This tray carries the cell and charging board of a quadcopter's battery, which slides nose first into the tail and is released by thumb. From its front (x) and underside (z), the bay is 70 mm long, 27.7 wide and 13.5 high; the bay's floor ends at x 59, where a sill 1.3 mm thick rises to z -7.2, with a 17.4 mm wide opening for the thumb behind it. The cell is 50 x 22 x 9 mm and may swell by 0.9, the board is 14.4 x 22.4 mm, may reach 85 °C and has an 8 x 3 mm socket and two 5 mm contacts at y ±8.6 facing forward, a lid closes the tray at z 12.1 with loops 7 mm wide and 1.1 thick at x 7 and 59 on both sides, whose windows are 3.6 mm wide at their lower end, at z 4.25, and 300,000 are needed a year.

Heat and a latch that bends at every battery change both point to polycarbonate, moulded with 1 mm walls. At 85 °C ABS would be close to softening.

The latch is a tongue 10 mm wide and 1 mm thick, which runs forward from the rear wall below the tray. Its barb reaches 0.75 mm past the sill's edge, and 0.2 mm more when the battery lies on the bay's floor. On the way in the sill bends it 0.95 mm at the barb, about 10.4 mm from its root, and strains it by 1.5 x 1 x 0.95 / 10.4² = 1.3%. The thumb presses nearer the root, at about 5.4 mm, so lifting the barb as far strains it by 3 x 1 x 0.95 / (5.4 x (3 x 10.4 - 5.4)) = 2.0%. Polycarbonate is allowed about 2.4% in frequent use. Three ridges give the thumb a grip, and the barb's ramp lets the battery click home. The nose is chamfered 0.8 mm underneath to find the bay.

Inside, a bulkhead parts the cell from the warm board. Ribs hold the cell's sides and rear end with 0.35 mm of play. Notches in the nose open to the socket and the contacts. The lid's loops lie in recesses outside, where wedges catch them away from the soft cell. A window in the floor shows its label.

CAD program (CadQuery, mm):

```python
"""Battery case, drawn where it lies in the craft: the tray's front is at x = 45, its underside at z = 17.3."""

import math
import cadquery as cq

WALL = 1.0
DRAFT = 0.7
LEAST_DRAFT = 0.55
TAIL_X = 115.2
PACK_X, PACK_HALF, PACK_Z, PACK_LID = 45, 13.6, 17.3, 29.4
LATCH_HALF = 8.4
LATCH_Z = 10.3
TONGUE_HALF = 5
TONGUE_X = 101.6
BARB = 0.95
SILL_X = 104
BARB_PLAY = 0.3
TONGUE_LEAD = 0.4  # the barb's ramp starts this far up the tongue's end, so that it meets the sill with the cartridge lying on the floor
SNAP_X = (52, 104)
LOOP_W = 7
LOOP_T = 1.1
CATCH_W = 3.2
CATCH_Z = 21.6
CATCH_Y = 13.05
NOSE_LEAD = 0.8
CELL_SIZE = (50, 22, 9)
CELL_X = 87
CELL_PLAY = 0.35
BULKHEAD_X = 60.8
BULKHEAD_TOP = 24.3
CELL_RIBS = (68, 86)
CONTACT_Y = 8.6
PLATE_W = 5
PACK_AT = (53.4, 0, 19.5)
SIDES = (-1, 1)


def lean(height, draft=DRAFT):
    return abs(height) * math.tan(math.radians(draft))


def pane(x, y, length, width):
    return x - length / 2, x + length / 2, y - width / 2, y + width / 2


def prism(bounds, z0, z1, draft=DRAFT, grow=0):
    """The rectangle (x0, x1, y0, y1) at z0, grown all round, narrowing by the draft toward z1."""
    x0, x1, y0, y1 = bounds
    length, width = abs(x1 - x0) + 2 * grow, abs(y1 - y0) + 2 * grow
    inset = 2 * lean(z1 - z0, draft)
    return (
        cq.Workplane("XY", origin=((x0 + x1) / 2, (y0 + y1) / 2, z0))
        .rect(length, width)
        .workplane(offset=z1 - z0)
        .rect(length - inset, width - inset)
        .loft(ruled=True)
    )


def recessed_plan(z, grow=0):
    """The case's rim, set in where the lid's loops lie."""
    x0, x1, y, r = PACK_X - grow, TAIL_X + grow, PACK_HALF + grow, 1.3 + grow
    depth, half = LOOP_T + 0.02, LOOP_W / 2 + 0.3
    shift = grow * (math.hypot(0.4, depth) - 0.4) / depth  # of the recesses' slanted ends
    half -= shift
    recesses = [corner for x in SNAP_X for corner in ((x - half - 0.4, y), (x - half, y - depth), (x + half, y - depth), (x + half + 0.4, y))]

    plan = (
        cq.Workplane("XY", origin=(0, 0, z))
        .moveTo(x0, y - r)
        .lineTo(x0, r - y)
        .tangentArcPoint((x0 + r, -y), relative=False)
    )
    for u, v in recesses:
        plan = plan.lineTo(u, -v)
    plan = (
        plan.lineTo(x1 - r, -y)
        .tangentArcPoint((x1, r - y), relative=False)
        .lineTo(x1, y - r)
        .tangentArcPoint((x1 - r, y), relative=False)
    )
    for u, v in reversed(recesses):
        plan = plan.lineTo(u, v)
    return plan.lineTo(x0 + r, y).tangentArcPoint((x0, y - r), relative=False).close().val()


def tray(bottom, grow=0):
    """The rim's plan at the lid, narrowing by the draft toward the bottom."""
    wires = [recessed_plan(PACK_LID, grow), recessed_plan(bottom, grow - lean(PACK_LID - bottom))]
    return cq.Workplane(obj=cq.Solid.makeLoft(wires, True))


def catch(x, side):
    """A long wedge in each recess; the loop's bar slides down it and springs in under it."""
    y = PACK_HALF - LOOP_T - 0.02
    wedge = [(y - 0.5, CATCH_Z), (CATCH_Y, CATCH_Z), (CATCH_Y, CATCH_Z + 0.5), (y, PACK_LID), (y - 0.5, PACK_LID)]
    return (
        cq.Workplane("YZ", origin=(x, 0, 0))
        .polyline([(side * u, z) for u, z in wedge])
        .close()
        .extrude(CATCH_W, both=True)
        .intersect(prism(pane(x, 0, CATCH_W, 40), CATCH_Z - 0.1, PACK_LID + 1))
    )


def pack_notches():
    """y, width and sill of the openings in the nose: for the micro-USB B socket, 8 x 3, and the contacts"""
    return [(0, 8.6, PACK_AT[2] + 0.5)] + [(side * CONTACT_Y, PLATE_W - 0.6, PACK_AT[2] + 1.8) for side in SIDES]


def pack_lead(x, z, size, way, half=PACK_HALF + 1):
    """Cuts a chamfer right across; way points from the corner into the piece, as (x, z)."""
    corners = [(x - way[0], z - way[1]), (x + way[0] * (size + 1), z - way[1]), (x - way[0], z + way[1] * (size + 1))]
    return cq.Workplane("XZ").polyline(corners).close().extrude(half, both=True)


def tongue_window(bottom, top):
    return prism((TONGUE_X - 0.5, TAIL_X - WALL - 0.25, -TONGUE_HALF - 0.3, TONGUE_HALF + 0.3), top, bottom, LEAST_DRAFT, 0.1)


floor, tongue_top, back = PACK_Z + WALL, LATCH_Z + WALL, TAIL_X - lean(PACK_LID - PACK_Z)
nose, (length, width, height) = PACK_X + lean(PACK_LID - PACK_Z), CELL_SIZE

room = (
    tray(floor, grow=-WALL)
    .cut(pack_lead(nose + WALL, floor, 0.4, (1, 1)))
    .cut(prism((BULKHEAD_X, BULKHEAD_X + 1.15, -PACK_HALF, PACK_HALF), floor - 0.3, BULKHEAD_TOP, LEAST_DRAFT))  # between the cell and the board
)
for side in SIDES:  # the cell's side and end stops and the board's ledges
    for x in CELL_RIBS:
        room = room.cut(prism((x - 0.6, x + 0.6, side * (width / 2 + CELL_PLAY), side * PACK_HALF), floor - 0.3, floor + height - 2))
    room = room.cut(prism((CELL_X + length / 2 + CELL_PLAY, TAIL_X, side * 7, side * 8.2), floor - 0.3, floor + height - 2))
    for dx in (-4, 1.5):
        room = room.cut(prism(pane(PACK_AT[0] + dx, side * 10.6, 1.2, 3), floor - 0.3, PACK_AT[2]))
room = room.cut(prism(pane(BULKHEAD_X - 0.5, 0, 2, 1.2), floor - 0.3, PACK_AT[2]))

case = tray(PACK_Z).cut(room).cut(pack_lead(nose, PACK_Z, NOSE_LEAD, (1, 1)))
for side in SIDES:
    for x in SNAP_X:
        case = case.union(catch(x, side))

case = (
    case.union(prism((back - 8, back, -LATCH_HALF, LATCH_HALF), PACK_Z, LATCH_Z))  # thumb block
    .cut(prism((back - 9, back - WALL - 0.1, 1.1 - LATCH_HALF, LATCH_HALF - 1.1), LATCH_Z - 1, PACK_Z, LEAST_DRAFT))
    .cut(tongue_window(tongue_top, floor + 0.5))
)

# latch tongue with its barb
tongue = (
    cq.Workplane("XZ")
    .polyline(
        [
            (back - 0.5, LATCH_Z),
            (back - 0.5, tongue_top),
            (TONGUE_X, tongue_top),
            (TONGUE_X, LATCH_Z + TONGUE_LEAD),
            (SILL_X - BARB_PLAY - 0.4, LATCH_Z - BARB),
            (SILL_X - BARB_PLAY, LATCH_Z - BARB),
            (SILL_X - BARB_PLAY, LATCH_Z),
        ]
    )
    .close()
    .extrude(TONGUE_HALF, both=True)
)
ridges = (
    cq.Workplane("XZ")
    .center(SILL_X + 4.5, LATCH_Z)
    .rarray(1.8, 1, 3, 1)
    .circle(0.45)
    .extrude(TONGUE_HALF, both=True)
)
case = case.union(tongue.union(ridges)).cut(pack_lead(back, LATCH_Z, 0.65, (-1, 1)))

# window for the cell's label
label_window = (
    cq.Workplane("XY", origin=(82, 0, PACK_Z - 0.5))
    .box(26, 15, WALL + 1, centered=(True, True, False))
    .edges("|Z")
    .fillet(2.5)
)
case = case.cut(label_window)
for y, notch_width, z in pack_notches():
    case = case.cut(prism(pane(PACK_X, y, 4, notch_width), PACK_LID + 1, z, grow=0.1))

result = case
```
